- Stops the end of a worm shaft in a dividing head and sets its end play, to about 0.03 mm.
- Datum: the shaft's end face, a flat 11 mm across inside its chamfer.
- The plug sits in an M20 x 1.5 thread in a cast iron body. The thread runs from the datum outward for 16 mm, to the body's side face.
- It must not stand out of that face, and is turned from there by hand tool.
- An M5 set screw with a 2.4 mm brass tip comes in square to the plug, 8.5 mm from the datum, to keep it from turning.
- The shaft pushes with up to 1,000 N and turns at up to 60 rpm, in grease.
- 1,500 a year.

A threaded plug sets the end play without shims. With a 1.5 mm pitch, 0.03 mm is about 7 degrees of turn, which is easy to feel with a screwdriver.

I turn it from C45 and thread it over its whole 15 mm. In the 16 mm hole it ends about 1 mm below the body's face. The inner end is a plain flat. The shaft bears on 95 mm² of it, so 1,000 N makes 10.5 MPa, which greased steel stands at hand speed.

A slot 2.5 mm wide and 3 mm deep crosses the outer end. It stops 12 mm from the shaft, so the brass tip at 8.5 mm always lands on full thread, whichever way the plug is turned. Both ends have a 1 mm chamfer to start the thread. The piece is blackened.

The part in OpenSCAD (millimetres):

```openscad
// Thrust plug. z = 0 is the slotted outer end; the shaft bears on the end at z = -15.

$fn = 96;

PLUG_D = 20;
PLUG_L = 15;
PLUG_SLOT = [2.5, 3];
PLUG_EDGE = 1;
eps = 0.01;

// Shaft about Z from z = start to z = end, with both outer edges chamfered.
module shaft(start, d, end, edge) {
    r = d / 2;
    rotate_extrude()
        polygon([
            [0, start],
            [r - edge, start],
            [r, start + edge],
            [r, end - edge],
            [r - edge, end],
            [0, end]
        ]);
}

module plug() {
    difference() {
        shaft(-PLUG_L, PLUG_D, 0, edge = PLUG_EDGE);
        translate([-PLUG_D / 2 - eps, -PLUG_SLOT[0] / 2, -PLUG_SLOT[1]])
            cube([PLUG_D + 2 * eps, PLUG_SLOT[0], PLUG_SLOT[1] + eps]);
    }
}

plug();
```
